- Carries cutter and drive at 40,000 rpm. Datum: nose end, positive toward the motor.
- ER16 collet: 16 mm across at 0, 8° a side, up to 21 deep; 10 mm shanks pass through
- Collet nut: M19 × 1, rear end at 7.2, up to 4.4 further on small shanks
- Cover: 20.4 mm bore, 21 to 25.9; wants 0.1 mm air gap
- Stacked parts: sealing ring (17.008 bore) from 26.4, bearings (17) 35.9 to 49.9, spacer (16.985) to 79.9, bearings (15) to 93.9
- Lock nut: 15.013 bore to 97.8, M14 × 1 to 103.9
- Drive fork: seats on the end at 106.4; 6.995 mm pilot 5 long, M6 stud reaching 13 deep
- A 3 mm spanner must hold the shaft ahead of the cover
- Loads: 100 N sideways at −26, 40 N pull, 150 N push, 1 N m
- Collet seat runout 1 µm; threads cannot be ground
- Coolant at the nose; 1,500 a year

Runout decides how this is made. The shaft is turned from 440C stainless, threaded soft, hardened to 58 HRC and then ground. The mouth of the tail bore is one 60 degree centre and a plug in the collet taper carries the other, so threads and journals are cut true to the same axis.

Diameters fall toward the tail, so every stacked part slides on from there against one shoulder at 26.4. The journals are 17.003 and 15.003 mm, a light press in the bearings, with grinding reliefs at their shoulders. Between them the shaft drops to 16.98 for the spacer.

The collet taper is bored directly in the nose, with a 10.5 mm bore behind it for shanks. It is ground last, with the shaft running on its finished journals, since boring alone won't hold 1 µm. A 20 mm ground band takes a dial indicator. Two flats, 17 mm across and 4.4 wide, end 0.1 mm ahead of the cover.

Strength is no issue: 100 N at 69 mm from the front bearings' middle bends the 17 mm journal to about 14 MPa.

CAD program (FreeCAD, mm):

```python
"""Shaft. z = 0 is the nose end; FRONT_Z, REAR_Z and all _X places count from the housing's front face, 25.4 behind it."""

import FreeCAD as App
import Part
from FreeCAD import Vector
from math import radians, tan

EDGE, CHAMFER, ROOT_R = 0.2, 0.5, 0.5
PITCH = 1  # all threads on the axis; the shaft's are cut soft, true to its grinding centres, and not ground
THREAD_LEAD = 0.7  # chamfer at a thread's start, and depth of its relief
RELIEF_W, RUN_OUT = 2, 1.5  # at a thread's end
UNDERCUT_W, UNDERCUT = 1.2, 0.25  # grinding relief at a shoulder
SLIP = 0.02
DRILL_POINT = tan(radians(20)) / 2  # height of a 140 degree point, in diameters
FRONT_BORE = 17
REAR_BORE = 15
BEARING_W = 7
PAIR_W = 2 * BEARING_W
PAIR_LOSS = 0.5  # ISO 492 class 4: a matched pair may be so much narrower
STEP_ROOM = PAIR_LOSS + 0.2  # between a clamped pair and what must not stop its clamp
FRONT_JOURNAL, REAR_JOURNAL = FRONT_BORE + 0.003, REAR_BORE + 0.003  # gauged and matched to the bearings
FRONT_Z, REAR_Z = 10.5, 54.5  # the bearing pairs
GAUGE_D, GAUGE_Z, TAPER = 16, 10.3, 2 * tan(radians(8))
NUT_X = -35.7
NOSE_THREAD = 19  # M19 x 1
SHAFT_X = NUT_X + GAUGE_Z
BAND_D, BAND_Z, BAND_END = 20, 12, 16.5  # ground, for a dial indicator
NOSE_THREAD_L = BAND_Z - RUN_OUT  # ends in a relief, over which the nut runs on, 4.8 in all
NOSE_D, SHAFT_AF, FLAT_W = 20.2, 17, 4.4
SOCKET_D, SOCKET_L = 10.5, 24
TAPER_L = (GAUGE_D - SOCKET_D) / TAPER
RING_X = 1  # shaft shoulder
COLLAR_Z = RING_X - SHAFT_X
MIDDLE_D, MIDDLE_Z = FRONT_BORE - SLIP, FRONT_Z + PAIR_W - STEP_ROOM - SHAFT_X  # under the spacer
JOURNAL_Z = REAR_Z - STEP_ROOM - SHAFT_X
LOCK_X, LOCK_PILOT_L = REAR_Z + PAIR_W, 2.5  # the rear journal runs on into the lock nut and centres it
LOCK_THREAD, LOCK_Z = 14, LOCK_X + LOCK_PILOT_L - SHAFT_X  # M14 x 1
FORK_X = 81  # the shaft's end
SHAFT_L = FORK_X - SHAFT_X
TAIL_BORE, TAIL_BORE_L, TAIL_THREAD, TAIL_TAP_L, TAIL_DRILL_L = 7, 5, 6, 15, 18  # pilot bore and M6 for the fork
TAIL_BORE_Z = SHAFT_L - TAIL_BORE_L
TAIL_THREAD_Z = TAIL_BORE_Z - UNDERCUT_W
CENTRE_D = 8.2  # its mouth is the 60 degree centre for turning and grinding
CENTRE_Z = SHAFT_L - (CENTRE_D - TAIL_BORE) / 2 * tan(radians(60))


def section(*corners):
    """The half section of a round piece, from (diameter, z) corners."""
    points = [Vector(d / 2, 0, z) for d, z in corners]
    return Part.Face(Part.makePolygon(points + points[:1]))


def land(d, start, end, front=0, back=0):
    """The corners of one diameter with its chamfers; negative chamfers open a bore."""
    first = [(d - 2 * front, start), (d, start + abs(front))] if front else [(d, start)]
    last = [(d, end - abs(back)), (d - 2 * back, end)] if back else [(d, end)]
    return first + last


def to_axis(corners):
    """The half section between an outline and the axis."""
    return section((0, corners[0][1]), *corners, (0, corners[-1][1]))


def drilled(d, depth, tap=None, tap_depth=0):
    """A hole from z = 0 downward, with the drill's point."""
    mouth = land(tap, 0, -tap_depth) if tap else []
    profile = section((0, 0), *mouth, *land(d, -tap_depth, -depth), (0, -depth - d * DRILL_POINT))
    return profile.revolve(Vector(0, 0, 0), Vector(0, 0, 1), 360)


tapped = drilled(TAIL_THREAD - PITCH, TAIL_DRILL_L, TAIL_THREAD, TAIL_TAP_L)
shaft = to_axis(land(NOSE_THREAD, 0, NOSE_THREAD_L, front=THREAD_LEAD)
                + land(NOSE_THREAD - 2 * THREAD_LEAD, NOSE_THREAD_L, BAND_Z)
                + land(BAND_D, BAND_Z, BAND_END, front=EDGE)
                + land(NOSE_D, BAND_END, COLLAR_Z)
                + land(FRONT_BORE - 2 * UNDERCUT, COLLAR_Z, COLLAR_Z + UNDERCUT_W)
                + land(FRONT_JOURNAL, COLLAR_Z + UNDERCUT_W, MIDDLE_Z - EDGE)
                + land(MIDDLE_D, MIDDLE_Z, JOURNAL_Z, back=CHAMFER)
                + land(REAR_BORE - 2 * UNDERCUT, JOURNAL_Z, JOURNAL_Z + UNDERCUT_W)
                + land(REAR_JOURNAL, JOURNAL_Z + UNDERCUT_W, LOCK_Z, back=EDGE)
                + land(LOCK_THREAD - 2 * THREAD_LEAD, LOCK_Z, LOCK_Z + RELIEF_W)
                + land(LOCK_THREAD, LOCK_Z + RELIEF_W, SHAFT_L, back=THREAD_LEAD)
                ).revolve(Vector(0, 0, 0), Vector(0, 0, 1), 360)
socket = section((0, 0), (GAUGE_D, 0), (SOCKET_D, TAPER_L), (SOCKET_D, SOCKET_L),
                 (0, SOCKET_L + SOCKET_D * DRILL_POINT)
                 ).revolve(Vector(0, 0, 0), Vector(0, 0, 1), 360)  # ER16 socket
shaft = shaft.cut(socket)
tail = to_axis(land(TAIL_BORE + 2 * UNDERCUT, TAIL_THREAD_Z, TAIL_BORE_Z)
               + land(TAIL_BORE, TAIL_BORE_Z, CENTRE_Z) + [(CENTRE_D, SHAFT_L)]
               ).revolve(Vector(0, 0, 0), Vector(0, 0, 1), 360)
shaft = shaft.cut(tail)
shaft = shaft.cut(tapped.translated(Vector(0, 0, SHAFT_L)))

# spanner flats
flat = Part.makeBox(NOSE_D, NOSE_D - SHAFT_AF, FLAT_W, Vector(-NOSE_D / 2, SHAFT_AF / 2, BAND_END))
flat = flat.makeFillet(ROOT_R, [e for e in flat.Edges if e.BoundBox.XLength > NOSE_D / 2])
shaft = shaft.cut(flat)
shaft = shaft.cut(flat.rotated(Vector(0, 0, 0), Vector(0, 0, 1), 180))

result = shaft
Part.show(result)
```
